When our soccer robot brakes hard, its tail lifts. Please design the piece that catches the nose on the carpet after about two degrees of pitch.

Heights are above the ground, distances from the wheel axis, all on the robot's centre line. The floor plate's underside is at 49 mm, from 26 ahead to 120 behind. Two M5 studs hang from it, 10 ahead and 96 behind, and end at 17 mm. A laser scanner fills the space from 29 to 181 ahead, down to 50 mm as far as 40 ahead, and down to 46 mm beyond that. Contact belongs 122 ahead, with 6 mm of air at rest; the tyres sink by about 2.

Full braking puts about 80 N on it, and the drop adds a knock. It slides on carpet and may cross 3 mm seams. We need six a year.

The contact point lies 96 mm ahead of the floor plate, under a scanner that offers nothing to hold. So the piece is a keel: it bolts flat under the floor and reaches forward.

It is milled from 15 mm acetal plate, which slides well on carpet. The inner corners have radii of 5 mm or more, so an 8 mm cutter does the whole outline. The stud holes are drilled upright through the 24 mm deep rear part.

The forward arm's top is at 42 mm, 4 under the scanner. Its weakest place is just ahead of the floor plate, where it is about 17.5 mm deep. There 80 N × 89 mm = 7.1 N m gives 9 MPa, which leaves plenty for the knock.

The runner's underside lies at 6 mm, with 12 mm radii at both ends, so that it rides over a seam in either direction. Radii of 10 and 20 mm lead the underside back up to the mounting part.

CAD program (FreeCAD, mm):

```python
"""Skid."""

import FreeCAD as App
import Part
from FreeCAD import Vector
from math import sin, tan

PLATE = 3
CLEAR = {3: 3.4, 4: 4.5, 5: 5.5, 6: 6.6}
WALL_Z = 52
FLOOR_T = PLATE
FLOOR_FRONT = -26
FLOOR_Z = WALL_Z - FLOOR_T
SKID_T, SKID_H, SKID_STUD_XS, SKID_TOP = 15, 24, (-10, 96), 42  # its nose stays 4 under the scanner
RUNNER_X, RUNNER_R, RUNNER_GAP = -122, 12, 6  # on loaded tyres it clears a carpet, and meets the floor at 2 degrees of pitch


def outline(points, y=0):
    """A face through the XZ points, at y. A third number rounds that corner."""
    places = [Vector(point[0], y, point[1]) for point in points]
    corners = []
    for k, point in enumerate(points):
        before, here, after = places[k - 1], places[k], places[(k + 1) % len(places)]
        if len(point) < 3:
            corners.append((here, None, here))
            continue
        size = point[2]
        a, b = (before - here).normalize(), (after - here).normalize()
        half = a.getAngle(b) / 2
        reach = size / tan(half)
        crown = here + (a + b).normalize() * (size / sin(half) - size)
        corners.append((here + a * reach, crown, here + b * reach))
    edges = []
    for (start, crown, end), following in zip(corners, corners[1:] + corners[:1]):
        if crown is not None:
            edges.append(Part.Arc(start, crown, end).toShape())
        if (following[0] - end).Length > 1e-6:
            edges.append(Part.LineSegment(end, following[0]).toShape())
    return Part.Face(Part.Wire(edges))


def make_skid():
    """A keel that reaches forward under the scanner and catches the nose in hard braking, or with the batteries out."""
    nose, heel, tail, sole = RUNNER_X - RUNNER_R, RUNNER_X + RUNNER_R, SKID_STUD_XS[1] + 12, FLOOR_Z - SKID_H
    side = [(tail, FLOOR_Z), (FLOOR_FRONT, FLOOR_Z), (FLOOR_FRONT - 7, SKID_TOP, 5), (nose, SKID_TOP, 8), (nose, RUNNER_GAP, RUNNER_R),
            (heel + 4, RUNNER_GAP, RUNNER_R), (heel + 16, sole - 5, 10), (FLOOR_FRONT, sole, 20), (tail, sole, 5)]
    skid = outline(side, -SKID_T / 2).extrude(Vector(0, SKID_T, 0))
    holes = [Part.makeCylinder(CLEAR[5] / 2, SKID_H, Vector(x, 0, sole)) for x in SKID_STUD_XS]
    return skid.cut(holes)


result = make_skid()
Part.show(result)
```
